A sprung wheel fork on an outdoor track robot swings 4 degrees each way about this pin, which turns in two 16 mm bushes, each 11 mm deep in the opposite faces of a 30 mm thick leg. The fork's two arms are 12 mm thick, stand 98 mm apart between inner faces, centred on the leg, and have 12 mm reamed bores; the pin must hold them in line and turn with them, and two loose spacers with 16.2 mm bores sit on it between leg and arms. The wheel's scrub twists the fork by 20 N m, and a damper spring pushes on it with up to 650 N, 69 mm to one side of the leg's middle. We need 48 a year.

The pin is both the bearing journal and the part that lines up the two arms, so its three seats must share one axis. It is turned from stainless 303, which stands the rain, and the journal and spigots are ground in line.

- **Journal:** 15.96 mm in the 16 mm bushes and 98 mm long, so its shoulders set the gap between the arms.
- **Bush load:** scrub and damper together twist the pin by up to 20 + 650 × 0.069 = 65 N m. Over bush centres 19 mm apart that is 3,400 N, or 19 MPa on 16 × 11 mm.
- **Spigots:** 11.96 mm, with 0.04 mm of play in the arms. They are 11.5 mm long in 12 mm arms, so an end washer clamps the arm and not the pin. At the shoulder each has a relief groove, 2 mm wide and 0.3 mm deep: without it a grinding wheel would leave a radius in that corner, and the arms' bores, which have no chamfer, would sit on it and not on the shoulder. The groove's own corners have a radius of 0.2 mm, which stays below the bore's edge. Between groove and end chamfer, 9 mm of ground seat is left in each arm.
- **Ends:** M6 threads 20 mm deep take the end screws. The 0.5 mm chamfers help the arms on.

The part in CadQuery (millimetres):

```python
"""Pivot pin."""

import math
import cadquery as cq

PITCH = {3: 0.5, 4: 0.7, 5: 0.8, 6: 1.0, 8: 1.25}  # ISO 261 coarse
TAP_DRILL = {3: 2.5, 4: 3.3, 5: 4.2, 6: 5.0, 8: 6.8}
LEAD_IN = 0.5
PLAY = 0.04
PIVOT_D = 16
PIVOT_SPIGOT = 12
FORK_GAP, FORK_T = 98, 12
SPIGOT_L = FORK_T - 0.5
RELIEF_W, RELIEF_DEPTH, RELIEF_R = 2, 0.3, 0.2  # the grinding wheel runs out in a groove at each spigot's shoulder


def turned(*corners):
    """The solid that a half section of (radius, z) corners sweeps about z."""
    return cq.Workplane("XZ").polyline(corners).close().revolve(360, (0, 0, 0), (0, 1, 0))


def tap_hole(size, depth):
    """Blind threads in the open part, drilled three pitches deeper."""
    core, bottom = TAP_DRILL[size] / 2, depth + 3 * PITCH[size]
    return turned((0, 0), (size / 2, 0), (size / 2, -depth), (core, -depth), (core, -bottom), (0, -bottom - core / math.tan(math.radians(59))))


r, s, c, shoulder = (PIVOT_D - PLAY) / 2, (PIVOT_SPIGOT - PLAY) / 2, LEAD_IN, FORK_GAP / 2
end = shoulder + SPIGOT_L
root, run_out = s - RELIEF_DEPTH, shoulder + RELIEF_W
half = [(0, end), (s - c, end), (s, end - c), (s, run_out), (root, run_out), (root, shoulder), (r - c, shoulder), (r, shoulder - c)]

pin = turned(*half, *[(u, -v) for u, v in reversed(half)])
pin = pin.edges("%CIRCLE").edges(cq.selectors.RadiusNthSelector(1)).fillet(RELIEF_R)  # the grooves' root corners

tap = tap_hole(6, 20).translate((0, 0, end))
result = pin.cut(tap).cut(tap.mirror("XY"))
```
